In front of a robotic hand's wrist goes a buttress that the wrist can lean on if somebody pushes the hand forward. The wrist's own screws carry the rated knocks, so no load is set here. Measure from the wrist's axis at the lid's top.

- The wrist has a round flange, 53 mm across and 6 mm high.
- Above it stands an oval collar whose front is 19 mm ahead of the axis. A 2 mm slit, 1.2 mm deep, runs up that front, from the flange to about 26 mm.
- The lid is 3 mm thick, with 2.6 mm holes 33 and 43 mm ahead of the axis for 2.2 x 9.5 mm tapping screws from below.
- A coloured bar, flush in the lid, begins 58.5 mm ahead and must stay in view.
- One a year.

A wedge suits a push that arrives high and must end in the lid. It stands 20 mm high at the collar and falls in a convex curve to a low, rounded toe, where the coloured bar begins. Its width tapers from 7.5 to 4.5 mm.

The underside steps over the flange with 0.2 mm of clearance. A key 1.7 mm wide reaches 1 mm into the collar's slit and lines the piece up with its screws. A half-round plate, 25 mm across, forms a wing on each side ahead of the flange.

The screws reach 6.5 mm into the brace, so their 1.7 mm pilots are 7.5 mm deep.

It is printed solid in PLA on its sole, with supports under the wings and the step.

CAD program (build123d, mm):

```python
"""Brace."""

from build123d import *

UP = (Align.CENTER, Align.CENTER, Align.MIN)
GLUE_GAP = 0.15  # a side, between printed pieces that are glued or pushed together
TAPPING_L = 9.5
TAPPING_PILOT = 1.7
SHEET = 3
FLANGE_D = 53
FLANGE_H = 6
COLLAR = (47, 38)  # oval
COLLAR_SLIT = 2
BRACE_H, BRACE_TOE, BRACE_TOE_H, BRACE_W, BRACE_TOE_W = 20, -58.5, 3.5, 7.5, 4.5
WING_D, WING_Z = 25, (4, 9)  # the brace's half-round wings
BRACE_EDGE, WING_EDGE, BRACE_PLAY = 1.6, 2.2, 0.2
BRACE_SCREWS_Y = (-33, -43)
BRACE_KEY = 1  # reaches into the collar's slit

back = -COLLAR[1] / 2
with BuildPart() as wings:
    with Locations((0, -FLANGE_D / 2, WING_Z[0])):
        Cylinder(WING_D / 2, WING_Z[1] - WING_Z[0], align=UP)
    fillet(wings.edges().filter_by(GeomType.CIRCLE), WING_EDGE)
    split(bisect_by=Plane.XZ.offset(FLANGE_D / 2 - 1), keep=Keep.TOP)
with BuildPart() as brace:
    with BuildSketch(Plane.YZ):
        with BuildLine():
            Polyline((BRACE_TOE, BRACE_TOE_H), (BRACE_TOE, 0), (back, 0), (back, BRACE_H))
            ThreePointArc((back, BRACE_H), ((back + BRACE_TOE) / 2, 0.72 * BRACE_H), (BRACE_TOE, BRACE_TOE_H))
        make_face()
    extrude(amount=BRACE_W, both=True)
    with BuildSketch():
        Polygon((-BRACE_W / 2, back), (-BRACE_TOE_W / 2, BRACE_TOE), (BRACE_TOE_W / 2, BRACE_TOE), (BRACE_W / 2, back), align=None)
    extrude(amount=2 * BRACE_H, mode=Mode.INTERSECT)
    fillet([e for e in brace.edges() if e.center().Z > 1 and e.center().Y < back - 1], BRACE_EDGE)
    add(wings.part)
    key = COLLAR_SLIT / 2 - GLUE_GAP
    with BuildSketch(Plane.XY.offset(FLANGE_H)):  # the key lines it up with its screws
        Polygon((-key, back), (key, back), (key, back + BRACE_KEY - 0.3), (key - 0.3, back + BRACE_KEY),
                (0.3 - key, back + BRACE_KEY), (-key, back + BRACE_KEY - 0.3), align=None)
    extrude(amount=BRACE_H - FLANGE_H - 2 * BRACE_EDGE)
    Cylinder(FLANGE_D / 2 + BRACE_PLAY, FLANGE_H + BRACE_PLAY, align=UP, mode=Mode.SUBTRACT)  # steps over the flange
    with Locations(*[(0, y) for y in BRACE_SCREWS_Y]):  # pilots for tapping screws
        Cylinder(TAPPING_PILOT / 2, TAPPING_L - SHEET + 1, align=UP, mode=Mode.SUBTRACT)

result = brace.part
```
